On the knurled end of a motor shaft, 2.03 mm over the knurl and standing 5.2 mm out of the motor's face, sits the gear that starts a servo's reduction of 54:11. It drives a brass wheel of 54 teeth, module 0.4, profile shift -0.4 and 1.5 mm face at 13 mm centre distance, which lies 3.1 to 4.6 mm above the motor's face; a boss fills the first 1.7 mm, and the gear has to pass a 6.4 mm hole. It passes 42 mN m at stall and turns at up to 13,700 rpm in grease; we need 20,000 a year.

The ratio and centre distance call for 11 teeth at module 0.4. With so few, a standard tooth would be undercut below a shift of about 0.35, so I use +0.4, which also matches the wheel. That makes it 5.52 mm over the tips, small enough for the 6.4 mm hole.

Tooth force is 42 / 2.2 = 19 N. Over a 1.5 mm face at module 0.4 that is 32 MPa before the tooth-form factor, perhaps 130 MPa with it, so brass is enough. It is turned and reamed from bar, then hobbed.

The 2.0 mm bore presses on the knurl by 0.03 mm and leaves 0.86 mm of metal under the teeth. I make it 3 mm wide. Flush with the shaft's end, it covers 2.2 to 5.2 mm above the motor, which clears the boss and overlaps the wheel on both sides. Chamfered ends let the wheel slide into mesh.

The part in CadQuery (millimetres):

```python
"""Motor pinion. Its lower end is at z = 0, which lies 2.2 mm above the motor's face."""

import math
import cadquery as cq

LEAD_IN = 0.3  # chamfer at each end of the bore

MODULE, COUNT, SHIFT, BACKLASH = 0.4, 11, 0.4, 0.025
PRESSURE_ANGLE, TOOTH_CHAMFER = 20, 0.15
MOTOR_PINION_W = 3
MOTOR_SHAFT_D = 2

tip_d = MODULE * (COUNT + 2 + 2 * SHIFT)
root_d = MODULE * (COUNT - 2.5 + 2 * SHIFT)


def rim(d, z0, z1, c=TOOTH_CHAMFER):
    """The chamfered outside of a toothed rim, from below upward."""
    return [(d - 2 * c, z0), (d, z0 + c), (d, z1 - c), (d - 2 * c, z1)]


def bore(d, z0, z1, c=LEAD_IN):
    """A bore with a lead-in at each end, from above downward."""
    return [(d + 2 * c, z1), (d, z1 - c), (d, z0 + c), (d + 2 * c, z0)]


def tooth_gap(width):
    """One involute gap of the spur gear, centred on +x."""
    pressure = math.radians(PRESSURE_ANGLE)
    pitch_r, root_r, out_r = MODULE * COUNT / 2, root_d / 2, tip_d / 2 + 0.02
    base_r = pitch_r * math.cos(pressure)
    thickness = MODULE * (math.pi / 2 + 2 * SHIFT * math.tan(pressure)) - BACKLASH

    def flank(r, side):
        roll = math.acos(min(base_r / r, 1))
        half_tooth = thickness / 2 / pitch_r + math.tan(pressure) - pressure - math.tan(roll) + roll
        angle = side * (math.pi / COUNT - half_tooth)
        return r * math.cos(angle), r * math.sin(angle)

    radii = [root_r + (out_r - root_r) * k / 6 for k in range(7)]
    return (
        cq.Workplane("XY")
        .spline([flank(r, -1) for r in radii])
        .lineTo(out_r + MODULE, 0)
        .lineTo(*flank(out_r, 1))
        .spline([flank(r, 1) for r in radii[-2::-1]], includeCurrent=True)
        .close()
        .extrude(width)
    )


profile = [*rim(tip_d, 0, MOTOR_PINION_W), *bore(MOTOR_SHAFT_D, 0, MOTOR_PINION_W)]
blank = (
    cq.Workplane("XZ")
    .polyline([(d / 2, z) for d, z in profile])
    .close()
    .revolve(360, (0, 0, 0), (0, 1, 0))
)

# a tooth lies on +x
gap = tooth_gap(MOTOR_PINION_W).val()
gaps = (
    cq.Workplane("XY")
    .polarArray(0, 180 / COUNT, 360, COUNT)
    .eachpoint(lambda loc: gap.moved(loc))
)

result = blank.cut(gaps)
```
